A lift fork hangs on a carriage bar by hooks behind its shank, one over the bar's upper edge and one under its lower edge. Design one hook to serve both. y runs back from the shank's rear face, z away from the bar's edge.

- The bar follows ISO 2328 class 2. Its edge has a lip 16 mm thick and 13 mm high, lying against the shank.
- The shank is alloy steel 42CrMo4, 100 mm wide, and runs 36 mm past the bar's upper edge. The fork is hardened and tempered with its hooks on.
- The fork must slide on from the bar's end, so leave about 1 mm of play.
- Load at the upper edge: 4.9 kN down, and 2.6 kN pulling the shank off the bar.
- Other parts come within 45 mm behind the shank.
- 240 a year.

The lip gives the inside of the hook: a gap of 17 mm for its 16 mm, and a finger that reaches 12 mm down behind its 13 mm. Both leave 1 mm, so the fork slides along the bar without rattling much. Up and down, the play is set in welding: the lower hook goes on 1 mm clear of the bar's lower edge, or the two would pinch the bar. Its finger still reaches 11 mm behind the lip.

The finger is 20 mm thick, which brings the hook to 37 mm deep and leaves 8 mm to the parts behind. The body over the edge is 26 mm high, so 10 mm of shank stays above it for a weld. At 90 mm wide, the hook leaves 5 mm at each side for the same reason.

Stress is low: 2.6 kN × 12 mm / (90 × 20² / 6) = 5 MPa in the finger. The welds want the size, not the bending. S355 welds well, and the straight profile is milled from bar. The shank's 42CrMo4 does not: it hardens and can crack beside a cold weld. Preheat the joint to about 300 °C, weld with dry low-hydrogen filler and let it cool slowly. Then harden and temper the fork, and test the welds for cracks before it carries a load.

The model, in CadQuery:

```python
"""Fork hook. y from the shank's back, z from the bar's edge."""

import cadquery as cq

WELD_PLAY = 1  # between welded pieces and what runs or hooks in them
BAR_Y = (-337, -312)
BAR_LIP = (16, 13)
HOOK_T = 26
HOOK_REAR = -300

HOOK_W, HOOK_FINGER = 90, (BAR_LIP[0] + WELD_PLAY, BAR_LIP[1] - WELD_PLAY)

reach = HOOK_REAR - BAR_Y[0]
hook = (
    cq.Workplane("YZ")
    .moveTo(0, 0)
    .lineTo(HOOK_FINGER[0], 0)
    .lineTo(HOOK_FINGER[0], -HOOK_FINGER[1])
    .lineTo(reach, -HOOK_FINGER[1])
    .lineTo(reach, HOOK_T)
    .lineTo(0, HOOK_T)
    .close()
    .extrude(HOOK_W / 2, both=True)
)

result = hook
```
